Installers wire a drive's control board through this cover, which keeps their hands off the circuits. From the middle of the board, 116 mm wide (x right, y up), M4 threads lie at x ±50, y -172 and -57.3. Terminal plugs stand out at (-21, -168), 12.8 x 10.4 mm; (17, -168), 50.9 x 10.4; (14, -132), 35.7 x 10.4; and x 47, y -98, -76 and -38, 12.6 x 17.2. Two option cassettes, 20 x 41 mm, plug in at x -18, y -75 and -19, through openings of 7 x 17; their mouths are 40 mm above the board, and hooks 8 mm wide on their long sides catch 10 mm lower. Warm relays need x -2 to 28, y -105 to 13 free up to 35 mm. Cable sockets at x -38, y -149 and -120, and network sockets right of x 35 above y -23, stay open. It must be flame-retardant; 2,000 a year.

So many openings, guides and catches in one piece call for injection moulding. The material is flame-retardant PC-ABS with 2 mm walls and 1 degree of draft.

A low deck, 9 mm above the board, surrounds the terminals; its windows leave 0.8 mm round each plug. Over relays and cassettes rises a tower of 76 x 128 mm, 40 mm high. Fourteen slots in its roof let out the relays' heat.

The cassette wells narrow with their draft to 20.4 mm at the floor, and ribs 41.4 mm apart guide the ends. A cassette thus starts loosely and ends with 0.4 mm of play. The catch openings run up from below to 30 mm above the board, 10 mm under the mouth. The mould's core forms them, so no slide is needed.

Four pillars stand on the board, and the M4 screws pass through them without bending the deck. The deck is cut away over the cable and network sockets.

CAD program (build123d, mm):

```python
"""Control housing."""

import math
from build123d import *

def grid(us, vs):
    return [(u, v) for v in vs for u in us]


def row(count, pitch, middle=0):
    return [middle + (k - (count - 1) / 2) * pitch for k in range(count)]


CLEAR = {3: 3.4, 4: 4.5, 5: 5.5, 6: 6.6, 8: 9, 10: 11, 12: 13.5}
LINK_X = 63
PLATE_GROMMETS = SENSOR_WAY, LINK_WAY, MAINS_WAY, GATE_WAY, PRECHARGE_WAY = (-75, 439), (-50, 570), (-63, 720), (-166, 764), (28, 790)
BOARDS = {  # middle, size, screws across and up
    "Power board": ((-51, 376), (180, 100), (3, 2)),
    "Supply board": ((-51, 504), (180, 104), (3, 2)),
    "Control board": ((106, 525), (116, 360), (2, 4)),
    "Filter board": ((-66, 644), (150, 120), (2, 2)),
    "Precharge board": ((-66, 803), (150, 134), (3, 2)),
}
BOARD_HOLES = {name: [(u, v) for u, v in grid(row(nu, (w - 16) / (nu - 1)), row(nv, (h - 16) / (nv - 1))) if u or v] for name, (_, (w, h), (nu, nv)) in BOARDS.items()}
BOARD_HOLES["Control board"] += [(12, -150)]  # between the terminal rows
GATE_BOARD_Z = 739
SOCKETS = {  # about each board's middle, and how they are turned
    "Power board": {"J1": (-62, 40, 0), "J2": (-78, -20, 90), "J3": (-24, 28, 0), "J4": (-78, 22, 90), "J5": (72, 0, 0), "J6": (68, 29, 0)},
    "Supply board": {"J1": (60, 40, 0), "J2": (-62, -40, 0)},
    "Control board": {"J1": (-38, -149, 0), "J2": (4, 31, 0), "J3": (-38, -120, 0)},
    "Filter board": {"J1": (36, 48, 0), "J2": (-42, 48, 180)},
    "Precharge board": {"J1": (-42, -55, 180), "J2": (62, -44, 90), "J3": (60, 36, 90), "J4": (24, 55, 0), "J5": (-62, 36, 90), "J6": (-52, 59, 0), "J7": (-39, 59, 0), "J8": (-56, 49.5, 0)},
    "Gate board": {"J1": (GATE_WAY[0], GATE_WAY[1] - GATE_BOARD_Z, 0), "J2": (170, 26, 0), "J3": (-LINK_X, -17, 0)},
}
JACKS = {"Ethernet": (46, -12, 3.25), "Modbus": (50, 12, 3.2)}  # the control board's RJ45: between its two pegs, and their holes
HOUSING, HOUSING_R, HOUSING_RIM, HOUSING_DECK = (-58, 58, -180, 24), 4, 3.5, 9
TOWER, TOWER_H = (-43, 33, -110, 18), 40  # over the relays and round the option slots
TOWER_VENT, TOWER_VENTS = (22, 2.5), grid([13], row(14, 8, sum(TOWER[2:]) / 2))
HOUSING_SCREWS = BOARD_HOLES["Control board"][:4]
OPTION_SLOTS, OPTION_W, OPTION_L, OPTION_GUIDES = grid([-18], row(2, 56, -47)), 21.5, 45.5, 41.4  # for cassettes 20 x 41
OPTION_RIB = (1.6, 2.6)
OPTION_RIBS = [(x + u, y + v) for x, y in OPTION_SLOTS for u, v in grid(row(2, 12), row(2, OPTION_GUIDES + OPTION_RIB[1]))]
OPTION_CATCH, OPTION_HOOK_W = 10, 8  # a cassette or a blank catches so far under the mouth
TERMINAL_SIZES = {3.81: (5.2, 7.25, 9.2, 10.4, 12.5), 5.08: (7, 8.6, 12, 12.6, 17.7)}  # by pitch: the header's length beyond its pins, width, height; the plug's width, height
USER_TERMINALS = {  # poles, pitch, turn, places
    "Safety": (3, 3.81, 0, [(-21, -168)]),
    "Logic": (13, 3.81, 0, [(17, -168)]),
    "Analogue": (9, 3.81, 0, [(14, -132)]),
    "Relay": (3, 5.08, 90, grid([47], (-98, -76, -38))),
}
WALL, DRAFT, RIB_DRAFT, INNER_R, ROOT_R = 2, 1, 0.6, 0.5, 0.6


def plane(axis, at):
    """The plane square to an axis. Sketches on it read (y, z), (x, z) or (x, y)."""
    return {"X": Plane.YZ.offset(at), "Y": Plane.XZ.offset(-at), "Z": Plane.XY.offset(at)}[axis]


def pad(axis, start, end, sketch, mode=Mode.ADD, taper=0):
    """Extrudes a sketch from one coordinate to another."""
    way = Vector(*(axis == name for name in "XYZ")) * math.copysign(1, end - start)
    extrude(plane(axis, start) * sketch, amount=abs(end - start), dir=way, taper=taper, mode=mode)


def cut(axis, start, end, sketch, taper=0):
    pad(axis, start, end, sketch, Mode.SUBTRACT, taper)


def drill(axis, start, end, d, points):
    cut(axis, start, end, discs(d, points))


def discs(d, points=((0, 0),)):
    with BuildSketch() as sketch:
        with Locations(*points):
            Circle(d / 2)
    return sketch.sketch


def rects(w, h, points=((0, 0),), r=0):
    with BuildSketch() as sketch:
        with Locations(*points):
            RectangleRounded(w, h, r) if r else Rectangle(w, h)
    return sketch.sketch


def rect(u0, u1, v0, v1, r=0, grow=0):
    return rects(abs(u1 - u0) + 2 * grow, abs(v1 - v0) + 2 * grow, [((u0 + u1) / 2, (v0 + v1) / 2)], r + grow)


def edges_at(part, z, which=Select.ALL):
    return part.edges(which).filter_by_position(Axis.Z, z - 0.01, z + 0.01)


def header_length(name):
    poles, pitch, _, _ = USER_TERMINALS[name]
    return (poles - 1) * pitch + TERMINAL_SIZES[pitch][0]


def housing_form(wall):
    """The housing's outside, or the room so far within it."""
    deck, top = HOUSING_DECK - wall, TOWER_H - wall
    with BuildPart() as part:
        pad("Z", HOUSING_RIM, deck, rect(*HOUSING, HOUSING_R, grow=-wall), taper=DRAFT)
        fillet(edges_at(part, deck), WALL + 1 - wall)
        pad("Z", deck, top, rect(*TOWER, HOUSING_R, grow=-wall), taper=DRAFT)
        fillet(edges_at(part, deck, Select.LAST), 1 + wall)
        fillet(edges_at(part, top), WALL + 1 - wall)
    return part.part


def option_wells(wall):
    """The room in the option slots, or so far into their walls."""
    floor = HOUSING_DECK - wall
    with BuildPart() as part:
        pad("Z", TOWER_H, floor, rects(OPTION_W + 2 * wall, OPTION_L + 2 * wall, OPTION_SLOTS, 1.5 + wall), taper=DRAFT)
        if not wall:
            cut("Z", floor, TOWER_H - WALL, rects(*OPTION_RIB, OPTION_RIBS), taper=RIB_DRAFT)  # guide ribs
            roots = part.edges(Select.LAST).filter_by(lambda edge: edge.length > TOWER_H / 2 and min(abs(edge.center().Y - y) for _, y in OPTION_SLOTS) > OPTION_L / 2 - 0.5)
            fillet(roots, ROOT_R)
        fillet(edges_at(part, floor), INNER_R + wall)
    return part.part


def option_catches():
    with BuildPart() as part:
        pad("Z", HOUSING_RIM, TOWER_H - OPTION_CATCH, rects(5, OPTION_HOOK_W + 3, [(x + u, y) for x, y in OPTION_SLOTS for u in row(2, OPTION_W + 2)]), taper=DRAFT)
    return part.part


under, roof = HOUSING_DECK - WALL, TOWER_H - WALL
(lane, ribbon, _), (_, feed, _) = (SOCKETS["Control board"][ref] for ref in ("J1", "J3"))
with BuildPart() as part:
    add(housing_form(0))
    add(housing_form(WALL), mode=Mode.SUBTRACT)
    add(option_wells(WALL))
    fillet(edges_at(part, roof, Select.LAST), INNER_R)
    add(option_wells(0), mode=Mode.SUBTRACT)
    add(option_catches(), mode=Mode.SUBTRACT)
    pad("Z", under, 0, discs(7.5, HOUSING_SCREWS), taper=DRAFT)
    fillet(edges_at(part, under, Select.LAST), INNER_R)
    drill("Z", 0, HOUSING_DECK, CLEAR[4], HOUSING_SCREWS)
    cut("Z", under, HOUSING_DECK, rects(7, 17, OPTION_SLOTS, 0.5))
    cut("Z", under, HOUSING_DECK, rect(lane - 6, lane + 6, ribbon - 22, feed + 7, 1))
    for name, (_, pitch, turn, places) in USER_TERMINALS.items():
        window = (header_length(name) + 1.6, TERMINAL_SIZES[pitch][3] + 1.6)
        cut("Z", under, HOUSING_DECK, rects(*window[::-1 if turn else 1], places, 1))
    cut("Z", HOUSING_DECK, HOUSING_RIM, rect(TOWER[1] + 1.5, HOUSING[1] + 5, JACKS["Ethernet"][1] - 11, HOUSING[3] + 5, 1), taper=DRAFT)
    cut("Z", roof, TOWER_H, rects(*TOWER_VENT, TOWER_VENTS, 1))

result = part.part
```
